A cable and a hose, coiled to 44 mm across, lie in the hollow roll axis of a robot's forearm. Part of that passage is a reducer input spinning at up to 3,400 rpm, and they must never touch it. This piece stands still between them.

Measure forward from the floor of its seat in the cast aluminium gear case. The seat is 54.00 mm across and 13 deep, and the passage behind it is 50. The spinning bore is 56 mm, from 20 to 66. A rotary seal with a 54 mm lip, fixed in the roll shaft, runs on the piece between 76 and 81 at up to 70 rpm. The shaft's own 50 mm passage begins at 85. Gear grease lies outside, and the coil inside is greased too.

1,500 a year.

Between a 50 mm passage and a 56 mm spinning bore there are 3 mm a side. I give 2 to the wall and 1 to running clearance: 50 inside, 54 outside. The bore is then flush with the passage behind it, so the coil finds no step there.

It is held at one end only. The first 13 mm are turned to 54.08, a 0.08 mm press in the 54.00 seat, which needs no screw and keeps the grease in. The rest is 54.00, the size the seal's lip wants.

At 84 mm long it passes fully under the seal and stops 1 mm short of the shaft. The front edge has a 1 mm chamfer, so that it slides through the lip without cutting it. It is turned from 6061 and anodised: the lip rubs at only 0.2 m/s, and the hard skin bears that.

The model, in OpenSCAD:

```openscad
// Roll liner.

$fn = 192;

PASSAGE = 50;
LINER_D = 54;
LINER_LENGTH = 84;

SEAT_R = LINER_D / 2 + 0.04;
SEAT_TOP = 13;
TAPER_TOP = 14;

FOOT_CHAMFER = 0.5;
TOP_CHAMFER = 1;
MOUTH_CHAMFER = 0.5;

module liner() {
    rotate_extrude()
        polygon([
            [PASSAGE / 2, 0],
            [SEAT_R - FOOT_CHAMFER, 0],
            [SEAT_R, FOOT_CHAMFER],
            [SEAT_R, SEAT_TOP],
            [LINER_D / 2, TAPER_TOP],
            [LINER_D / 2, LINER_LENGTH - TOP_CHAMFER],
            [LINER_D / 2 - TOP_CHAMFER, LINER_LENGTH],
            [PASSAGE / 2 + MOUTH_CHAMFER, LINER_LENGTH],
            [PASSAGE / 2, LINER_LENGTH - MOUTH_CHAMFER]
        ]);
}

liner();
```
